Please design the rear roll journal of a powered ankle's universal joint. Everything is measured rearward from the ankle centre, along the roll axis.

- A ball bearing, bore 15 mm and 7 mm wide, occupies 12.5 to 19.5 mm. Its inner ring measures 18 mm over the lands, and it must slide on by hand, since the joint is closed from the front.
- Behind it stands an aluminium post whose front face is at 20 mm. At the axis the post is 15.5 mm wide, and its top lies 8.2 mm above. A cross hole in the post begins at 32.3 mm.
- The bearing loads the journal with up to 2.0 kN across the axis. The ankle rolls 13.5° each way.

The pivot must stay fast in the post without a screw. Use is dry and indoors, and we need ten a year.

A plain turned pin does this, pressed into the post. The journal is 14.99 mm, so the ring slides on, with a 0.3 mm lead-in at its tip. A thin collar, 17.5 mm across, stands against the post and touches only the inner ring. It leaves 0.05 mm of end play.

The shank is 10 mm, oversize by 0.03 for the press, and 9 mm long. It leaves 2.75 mm of post on either side and ends well short of the cross hole. The load acts 4 mm ahead of the post, so the root bends with 8 N m, which is 81 MPa on a 10 mm section. Stainless 303 yields at about 240 MPa, turns cleanly and needs no plating. The shank is turned on the bar, then held in a collet for the journal.

The part in FreeCAD (millimetres):

```python
"""Rear pivot."""

import FreeCAD as App
import Part
from FreeCAD import Vector

PRESS = 0.03
RING_PLAY = 0.01  # the bearing's inner ring slides on, so that the joint comes apart by hand: about g6
ANKLE_PLAY = 0.05
ANKLE_BEARING = (15, 24, 7, 18)
ROLL_BEARING_X = 12.5
ROLL_COLLAR = ROLL_BEARING_X + ANKLE_BEARING[2] + ANKLE_PLAY
YOKE = 20
PIVOT_SHANK, PIVOT_DEPTH = 10, 9


def turned(profile):
    """A revolve of corners (diameter, z)."""
    points = [Vector(d / 2, 0, z) for d, z in profile]
    face = Part.Face(Part.makePolygon(points + points[:1]))
    return face.revolve(Vector(0, 0, 0), Vector(0, 0, 1), 360)


def sliding_journal(bearing):
    return bearing[0] - RING_PLAY


PIVOT_PROFILE = [(ANKLE_BEARING[0] - 0.6, ROLL_BEARING_X), (sliding_journal(ANKLE_BEARING), ROLL_BEARING_X + 0.3), (sliding_journal(ANKLE_BEARING), ROLL_COLLAR),
                 (17.5, ROLL_COLLAR), (17.5, YOKE), (PIVOT_SHANK + PRESS, YOKE), (PIVOT_SHANK + PRESS, YOKE + PIVOT_DEPTH - 0.6), (PIVOT_SHANK - 0.6, YOKE + PIVOT_DEPTH)]
bore = 0
outside = PIVOT_PROFILE

ring = turned([(bore, outside[0][1]), *outside, (bore, outside[-1][1])])

result = ring
Part.show(result)
```
